The main bearing of a robot arm's shoulder, a cross-roller of 70 x 100 x 13 mm, needs a seat above the lift carriage.  Heights are from the carriage's top face, which is 132 mm across and has a 111 mm bore, six M5 threads on radius 61 and a 4 mm diamond dowel on radius 60.5, midway between two threads, which stands 5 mm out and locates only against turning. The bearing's underside belongs at 36 mm. A separate ring, 140 mm across and 6 mm thick, clamps its outer race from above through the same M5 positions. Inside turns a 76 mm spool, and the bearing must run true to the reducer below. At 11 mm up, an 8 mm pin on the spool reaches out to radius 44 and must be stopped once a turn, by a stop 60° anticlockwise from the dowel as seen from above. Yearly need: 150, for clean air.

Seat, spigot and faces share one axis, so this is a lathe part: 6061 bar, turned, drilled and anodised with the fits masked.

The bearing stands on a lip 5 mm wide. Its seat is 12.8 mm deep, so the 13 mm race stands out by 0.2 mm and the clamp ring meets it first. Some 500 N a screw bends the ring's rim down onto the housing too; from there the race takes a little under half of what the screws add. Long M5 screws pass through clamp ring and housing into the carriage, one set for both joints.

The 4 mm spigot has 0.06 mm of play in the carriage's bore. Within it the housing is set true to the reducer with a dial before tightening.

The inside is 90 mm wide and clears the spool's pin by 1 mm. A second 8 mm pin is pressed in through the wall as the stop. The outside follows the carriage for 19 mm, then widens to the clamp ring's 140 mm; in the narrow part only 1.25 mm stays outside the screw holes.

CAD program (FreeCAD, mm):

```python
"""Ring housing. Within its spigot's play it is set true to the reducer with a dial, before its screws are tightened."""

import math
import FreeCAD as App
import Part
from FreeCAD import Vector


def polar(r, angle):
    return r * math.cos(math.radians(angle)), r * math.sin(math.radians(angle))


def spaced(r, count):
    return [polar(r, 360 * k / count) for k in range(count)]


CLEAR = {2.5: 2.9, 3: 3.4, 4: 4.5, 5: 5.5, 6: 6.6, 8: 9}
TIGHT, SLIP = -0.02, 0.02  # reamed holes for pins
PLAY = 0.06
LEAD_IN = 0.5
NIP = 0.2  # until it is tightened, a clamp stands this far off its seat, so that it bears on the bearing's ring
DOWEL_IN = 7  # depth of the slip hole for the carriage's dowel, which clocks the housing
SHOULDER_GEAR = dict(flange_r=55, flange=10, bolts=50, rim_r=44, pilot_r=43, out_r=35, high=30, out_bolts=20, out_screws=12, dowel=polar(29.5, 15), shaft=38, bore=29, shaft_l=44)
COLUMN_A = -65
CARRIAGE_Z = 103
CARRIAGE_H = 112
CARRIAGE_R = 66
RING_R, RING_H, RING_WAIST, RING_SCREWS = 70, 49, 19, spaced(61, 6)
CROSS_ROLLER = (70, 100, 13)
RING_Z = CARRIAGE_Z + CARRIAGE_H
STOP_Z = 226
STOP_PIN = 8
RING_DOWEL = [polar(60.5, 30)]
SHOULDER_ZERO = -155


def drill(shape, points, d, z, depth):
    """Plain holes, upward from the face at z."""
    return shape.cut([Part.makeCylinder(d / 2, depth, Vector(x, y, z)) for x, y in points])


def ream(shape, points, d, z, depth):
    """Blind holes for pins; the drill goes a little deeper than the reamer."""
    pilot = round(d) - 0.2
    shape = drill(shape, points, d, z, depth)
    shape = drill(shape, points, pilot, z, depth + 0.6)
    return shape.cut([Part.makeCone(pilot / 2, 0, 0.3 * pilot, Vector(x, y, z + depth + 0.6)) for x, y in points])


def section(*points):
    """Half the section of a turned piece: (radius, z), or (radius, z, chamfer)."""
    corners = [Vector(p[0], 0, p[1]) for p in points]
    outline = []
    for i, p in enumerate(points):
        corner = corners[i]
        if len(p) > 2:
            before = corners[i - 1] - corner
            after = corners[(i + 1) % len(corners)] - corner
            outline.append(corner + before * (p[2] / before.Length))
            outline.append(corner + after * (p[2] / after.Length))
        else:
            outline.append(corner)
    return Part.Face(Part.makePolygon(outline + outline[:1]))


spigot, bearing, lip = SHOULDER_GEAR["flange_r"] + 0.5 - PLAY / 2, CROSS_ROLLER[1] / 2, RING_H - CROSS_ROLLER[2]
half = section((45, -4, LEAD_IN), (spigot, -4, LEAD_IN), (spigot, 0), (CARRIAGE_R - 1, 0), (CARRIAGE_R - 1, RING_WAIST), (RING_R, RING_WAIST, 1),
               (RING_R, RING_H - NIP, LEAD_IN), (bearing, RING_H - NIP, LEAD_IN), (bearing, lip), (45, lip))
ring = half.revolve(Vector(0, 0, 0), Vector(0, 0, 1), 360)
ring = drill(ring, RING_SCREWS, CLEAR[5], 0, RING_H)
ring = ream(ring, RING_DOWEL, 4 + SLIP, 0, DOWEL_IN)

stop_a = SHOULDER_ZERO + 180 - COLUMN_A
ring = ring.cut(Part.makeCylinder((STOP_PIN + TIGHT) / 2, 30, Vector(*polar(40, stop_a), STOP_Z - RING_Z), Vector(*polar(1, stop_a), 0)))

result = ring
Part.show(result)
```
